A carrier under a drone's frame, from which generator set, electronics, batteries and payload hang. 200 a year. Origin at the aircraft's centre, nose to −y.

- Rail clamps on top: M3 at x = ±68 and ±87, y = −152 and 112.
- Engine bushes, 18 mm across with 12 mm pilots: x = ±46, y = −60 and 20.
- Control box below, 146 mm wide, y = −165 to −93: M3 at x = ±63.5, y = −137 and −103. Leads drop into it near y = −112.
- Ignition unit: M3 at x = −44 and 0, y = −150.5.
- Battery packs below, 128 mm wide over both, tied by 16 mm straps at y = 85 and 140.
- Payload, 1.4 kg: four M4 on 160 × 70 mm, centred at y = 110, screwed in from below.

A 3 g landing puts 230 N on the carrier in all; count it as if it all came on the four bushes. It works outdoors.

Everything here fastens to one plane, so the tray is a flat sheet, laser-cut from 3 mm 6061-T6 and anodised. It needs no bends.

The outline is 184 mm wide and 336 long, with cut corners. The clamps stand 264 mm apart lengthwise, and the bushes lie between them on a strip 60 mm wide, from the middle window to the edge. In a landing each strip carries 115 N: 57.5 × 92 = 5.3 N m on a section of 72 mm³ beside the bush hole, or 73 MPa. 6061-T6 yields well above 200.

Five windows take out weight where nothing is fixed. The front one, 70 × 40 mm, also lets the leads down into the control box. Slots of 4.4 × 21 mm beside the packs take the straps.

The payload's four holes are 5.4 mm, for M4 clinch nuts pressed in from above, so that its screws pull them into the sheet.

The model, in FreeCAD:

```python
"""Engine tray."""

import math
import FreeCAD as App
import Part
from FreeCAD import Vector

CLEAR = {2: 2.4, 2.5: 2.9, 3: 3.4, 4: 4.5, 5: 5.5, 6: 6.6}  # ISO 273 medium
CLINCH = {3: (4.2, 6.3, 1.5), 4: (5.4, 7.9, 2)}  # shank, body, height
SIDES = (1, -1)


def corners(x, y, z=0.0):
    return [(sx * x, sy * y, z) for sy in SIDES for sx in SIDES]


def both_sides(half):
    """A closed outline from its half at x > 0."""
    return [*half, *[(-x, y) for x, y in reversed(half) if x]]


RAIL_X = 77.5
HANGER_SCREW_X = 9.5
TRAY_CLAMP_YS = (-152, 112)  # of the rail clamps, called hangers below
TRAY_T = 3
TRAY_OUTLINE = both_sides([(64, -176), (92, -160), (92, 152), (76, 160)])
TRAY_WINDOWS = [(0, -112, 70, 40), (0, -14, 64, 112), (0, 60, 96, 22), (30, 112, 40, 26), (-30, 112, 40, 26)]  # x, y, width, length
PAYLOAD_Y, PAYLOAD_PATTERN = 110, (160, 70)  # four M4 nuts beside the packs
BUSH_X = 46
BUSH_HOLE = 12
CRANK_Y = -20
LUG_Y = 36
CRADLE_T = 8
BOX_Y = -165
BOX_SCREWS = [(s * 63.5, y) for s in SIDES for y in (28, 62)]
IGNITION, IGNITION_AT = (56, 24, 34), (-22, 14.5)
IGNITION_SCREWS = [(s * 22, 0, IGNITION[2]) for s in SIDES]
PACK = (44, 138, 43)
PACK_X = 42
PACK_STRAP_YS = (85, 140)
STRAP_W = 16
STRAP_T = 1.2


def holes(places, d, depth):
    return [Part.makeCylinder(d / 2, depth, Vector(x, y, 0)) for x, y in places]


def rounded(solid, r):
    """The solid with its upright edges round."""
    return solid.makeFillet(r, [e for e in solid.Edges if e.BoundBox.ZLength > TRAY_T / 2])


def outline(points, height):
    """A prism on a polygon."""
    wire = Part.makePolygon([Vector(x, y, 0) for x, y in [*points, points[0]]])
    return Part.Face(wire).extrude(Vector(0, 0, height))


TRAY_CLAMPS = [(s * RAIL_X, y, 0) for y in TRAY_CLAMP_YS for s in SIDES]


def hanger_holes(hangers, sides=SIDES):
    """The clamp screw stands outboard (1), the other inboard."""
    return [(x + math.copysign(1, x) * s * HANGER_SCREW_X, y) for s in sides for x, y, _ in hangers]


def windows(rows, r):
    cutters = []
    for x, y, width, length in rows:
        box = Part.makeBox(width, length, TRAY_T, Vector(x - width / 2, y - length / 2, 0))
        cutters.append(rounded(box, min(r, width / 2 - 0.5)))
    return cutters


def strap_slots(half_width, ys):
    return [(s * (half_width + STRAP_T / 2), y, 4.4, STRAP_W + 5) for s in SIDES for y in ys]


CRADLE_HOLES = [(sx * BUSH_X, CRANK_Y + sy * (LUG_Y + CRADLE_T / 2)) for sy in SIDES for sx in SIDES]
PAYLOAD_HOLES = [(x, PAYLOAD_Y + y) for x, y, _ in corners(*[span / 2 for span in PAYLOAD_PATTERN])]
BOX_HOLES = [(x, BOX_Y + y) for x, y in BOX_SCREWS]
IGNITION_HOLES = [(IGNITION_AT[0] + x, BOX_Y + IGNITION_AT[1] + y) for x, y, _ in IGNITION_SCREWS]
PACKS_HALF = PACK_X + PACK[0] / 2

part = rounded(outline(TRAY_OUTLINE, TRAY_T), 4)
part = part.cut(windows([*TRAY_WINDOWS, *strap_slots(PACKS_HALF, PACK_STRAP_YS)], 8))
part = part.cut(holes([*hanger_holes(TRAY_CLAMPS), *BOX_HOLES, *IGNITION_HOLES], CLEAR[3], TRAY_T))
part = part.cut(holes(CRADLE_HOLES, BUSH_HOLE, TRAY_T))
part = part.cut(holes(PAYLOAD_HOLES, CLINCH[4][0], TRAY_T))

result = part
Part.show(result)
```
